A robot's wheel axle passes through the side of a sheet-metal body. This part holds its main bearing there. Datum: the axle's axis at the wall's outer face, outward positive, mm.

- Wall: 3 thick, with a bored 34 hole whose outer edge is chamfered 0.5. Four 8 mm notches, centred 17.5 from the axis at 45°, break the hole's edge. M4 threads, flush, lie 24 in front of, above and behind the axis. The wall is flat to 21 below the axis, then bends away.
- Bearing: 17 × 30 × 7, sealed, from 1.5 to 8.5. Its outer ring must be held both ways. The ring's land starts at 26.4 diameter.
- On the axle outside the bearing turn a 21 mm spacer, up to 10.5, and then a 28 mm collar. On the bearing's inward side turns a circlip, from 0.5 to 1.5, whose lugs sweep a 24 mm circle.
- Radial load 400 N in turns and 800 N over bumps; thrust 52 N either way.
- Bearing and axle go in from outside as one unit.
- Mud and rain outside. 160 a year.

The bearing must sit true to a hole in thin sheet, so the locating spigot and the bearing's bore are turned in one chucking, from 6061 bar. The spigot is 33.97 mm across and 2.8 mm long, within the wall's 3 mm. Its 0.4 mm root radius clears the wall's chamfer.

Outward, a 1.5 mm lip stops the outer ring. Its 27 mm opening bears on that ring alone and leaves 3 mm round the spacer. It ends at 10 mm, half a millimetre short of the turning collar. Inward, a groove of 31.4 mm takes a retaining ring without lugs, 1.2 mm thick. It leaves 27 mm open, so the axle's circlip turns inside it with 1.5 mm to spare; the lugs of a standard ring would be in its way. The bearing can thus be fitted on the bench, and thrust either way goes into the block.

A 56 mm flange, 3 mm thick, covers the notches and takes three screws in 4.5 mm holes. A fourth, below, would land where the wall already bends away. The boss is 36 mm across, which leaves 3 mm of metal round the bearing.

The model, in build123d:

```python
"""Bearing block. Holds the 6903 bearing between a lip and a retaining ring; z = 0 is the side wall's outer face."""

from build123d import *

SEAT_CHAMFER = 0.4
ROOT_R = 0.4
REGISTER_L, REGISTER_PLAY = 2.8, 0.03  # the spigot's length, and its play in the wall's hole
WALL_SEAT = 34
BEARING_OD = 30
BEARING_W = 7
BEARING_OUT = 1.5  # from the side wall
BLOCK_D, BLOCK_T, BOSS_D, LIP_D, LIP_T = 56, 3, 36, 27, 1.5
BLOCK_PCD = 48
BLOCK_HOLES = [(-BLOCK_PCD / 2, 0), (0, BLOCK_PCD / 2), (BLOCK_PCD / 2, 0)]
BORE_GROOVE = (31.4, 1.3)
M4_HOLE = 4.5
UP = (Align.CENTER, Align.CENTER, Align.MIN)


def outline(points, plane=Plane.XZ):
    """A sketch through points (u, v), or (u, v, radius) where the corner is round."""
    with BuildSketch() as sketch:
        Polygon(*[p[:2] for p in points], align=None)
        for u, v, radius in (p for p in points if len(p) == 3):
            fillet(sketch.vertices().sort_by_distance((u, v, 0))[0], radius)
    return plane * sketch.sketch


seat, register, groove, c = BEARING_OD / 2, (WALL_SEAT - REGISTER_PLAY) / 2, BEARING_OUT - BORE_GROOVE[1], SEAT_CHAMFER
lip = BEARING_OUT + BEARING_W
with BuildPart() as block:
    revolve(outline([(seat + c, -REGISTER_L), (register - c, -REGISTER_L), (register, c - REGISTER_L), (register, 0, ROOT_R), (BLOCK_D / 2, 0),
                     (BLOCK_D / 2, BLOCK_T - c), (BLOCK_D / 2 - c, BLOCK_T), (BOSS_D / 2, BLOCK_T), (BOSS_D / 2, lip + LIP_T - c),
                     (BOSS_D / 2 - c, lip + LIP_T), (LIP_D / 2, lip + LIP_T), (LIP_D / 2, lip), (seat, lip), (seat, BEARING_OUT),
                     (BORE_GROOVE[0] / 2, BEARING_OUT), (BORE_GROOVE[0] / 2, groove), (seat, groove), (seat, c - REGISTER_L)]), Axis.Z)
    with Locations(*BLOCK_HOLES):
        Cylinder(M4_HOLE / 2, BLOCK_T, align=UP, mode=Mode.SUBTRACT)

result = block.part
```
